On a four-wheeled test rover, this part joins the end of a horizontal suspension tube (45 mm outside, 41 inside) to the flat underside of a 60 mm wide steering plate, 28 mm above the tube's axis. Measured from the tube's end back along the tube, four M5 screws come down through the plate at 36 mm and at −8 mm (beyond the end), each 24 mm either side of the axis, and an M6 screw, threaded in the plate, comes down on the centreline at 20 mm to pin the tube's top wall. An 8 mm cable leaves through the tube's open end. The wheel's vertical axis lies 125 mm beyond the tube's end; at worst the wheel pushes up with 430 N and pulls along the tube with 230 N at the ground, 336 mm below the tube's axis. Eight are needed a year, for dry, dusty sites.

The wheel tries to prise the plate off the part. It would tip about the block's end on the tube's side, 170 mm from the wheel's axis: 430 × 0.170 + 230 × 0.364 = 157 Nm. The far pair of screws is 53 mm from that end, so each pulls about 157 / 0.053 / 2 = 1.5 kN. That suits M5 threads 10 mm deep in 6061-T6.

I mill a plain block, 62 × 60 × 56 mm, as wide as the plate. The tube's seat is 45.3 mm in diameter and 45 mm deep, which leaves 0.15 mm all round for adhesive, and has a short lead-in cone. Behind it the bore narrows to 41 mm: the step stops the tube, and the cable passes without an edge in its way. Above the seat 5.3 mm of metal remains, with a 6.6 mm hole for the pinning screw. The M5 holes stand outside the seat, with about 4 mm of wall between.

The part in build123d (millimetres):

```python
"""Tube socket. x = 0 is the wheel's vertical axis and z = 0 the tube's axis; the tube's end is at x = -125, and the tube runs from there toward -x."""

from collections import namedtuple
from build123d import *

STEER_Z = 320
TUBE_Z = 336
MOUNT_Z = 56
TUBE_D = 45
TUBE_WALL = 2
TUBE_PLAY = 0.3
TUBE_PIN = 20
PLATE_T, TAIL_W, SOCKET_FROM, SOCKET_TO, SOCKET_DEPTH = 12, 60, 108, 170, 45
PLATE_Z = MOUNT_Z - PLATE_T
SOCKET_AXIS = TUBE_Z - STEER_Z
SOCKET_H = 2 * (PLATE_Z - SOCKET_AXIS)
TUBE_END = SOCKET_TO - SOCKET_DEPTH
DOWN = (0, 0, -1)
PITCH = {3: 0.5, 4: 0.7, 5: 0.8, 6: 1, 8: 1.25}
CLEAR = {3: 3.4, 4: 4.5, 5: 5.5, 6: 6.6, 8: 9}
LOW = (Align.CENTER, Align.CENTER, Align.MIN)
Drilling = namedtuple("Drilling", "at along d depth through tap tap_depth sink ream", defaults=(0, 0, 0, 0))


def clearance(m, points, along, depth, sunk=False):
    return [Drilling(p, along, CLEAR[m], depth, True, sink=round(2.24 * m, 2) * sunk) for p in points]


def tapped(m, points, along, depth, through=False):
    """A blind thread is drilled three pitches deeper."""
    return [Drilling(p, along, round(m - PITCH[m], 1), depth + 3 * PITCH[m] * (not through), through, m, depth) for p in points]


def drill(*groups):
    """Cuts the holes of these lists from the part that is being built."""
    cutters = []
    for h in sum(groups, []):
        r = (h.tap or h.ream or h.d) / 2
        side = [(h.sink / 2, 0), (r, h.sink / 2 - r)] if h.sink else [(r, 0)]
        if h.through:
            side += [(r, h.depth), (0, h.depth)]
        else:
            side += [(r, h.tap_depth), (h.d / 2, h.tap_depth)] * bool(h.tap or h.ream) + [(h.d / 2, h.depth), (0, h.depth + 0.3 * h.d)]
        section = Face(Wire.make_polygon([(x, 0, z) for x, z in [(0, 0), *side]]))
        cutters.append(Solid.revolve(section, 360, Axis.Z).moved(Location(Plane(h.at, z_dir=h.along))))
    add(cutters, mode=Mode.SUBTRACT)


def block(x0, x1, y0, y1, z0, z1, mode=Mode.ADD):
    with Locations(((x0 + x1) / 2, (y0 + y1) / 2, z0)):
        Box(x1 - x0, y1 - y0, z1 - z0, align=LOW, mode=mode)


def rod(d, start, along, length, mode=Mode.ADD):
    add(Solid.make_cylinder(d / 2, length, Plane(start, z_dir=along)), mode=mode)


def lifted(points, z):
    return [(p[0], p[1], z) for p in points]


def grid(xs, ys, z=0):
    return [(x, y, z) for x in xs for y in ys]


def both(v):
    return -v, v


SOCKET_POINTS = grid((-SOCKET_TO + 9, -SOCKET_FROM - 9), both(TAIL_W / 2 - 6))
PIN_X = -TUBE_END - TUBE_PIN
SOCKET_HOLES = tapped(5, lifted(SOCKET_POINTS, SOCKET_H / 2), DOWN, 10) + clearance(6, [(PIN_X, 0, SOCKET_H / 2)], DOWN, 6)


def tube_seat(start, along, depth):
    """A bonded seat for the rocker tube, with its lead-in."""
    r = (TUBE_D + TUBE_PLAY) / 2
    rod(2 * r, start, along, depth, Mode.SUBTRACT)
    add(Solid.make_cone(r + 0.5, r, 0.5, Plane(start, z_dir=along)), mode=Mode.SUBTRACT)


with BuildPart() as part:
    block(-SOCKET_TO, -SOCKET_FROM, *both(TAIL_W / 2), *both(SOCKET_H / 2))
    tube_seat((-SOCKET_TO, 0, 0), (1, 0, 0), SOCKET_DEPTH)
    rod(TUBE_D - 2 * TUBE_WALL, (-SOCKET_TO, 0, 0), (1, 0, 0), SOCKET_TO, Mode.SUBTRACT)
    drill(SOCKET_HOLES)

result = part.part
```
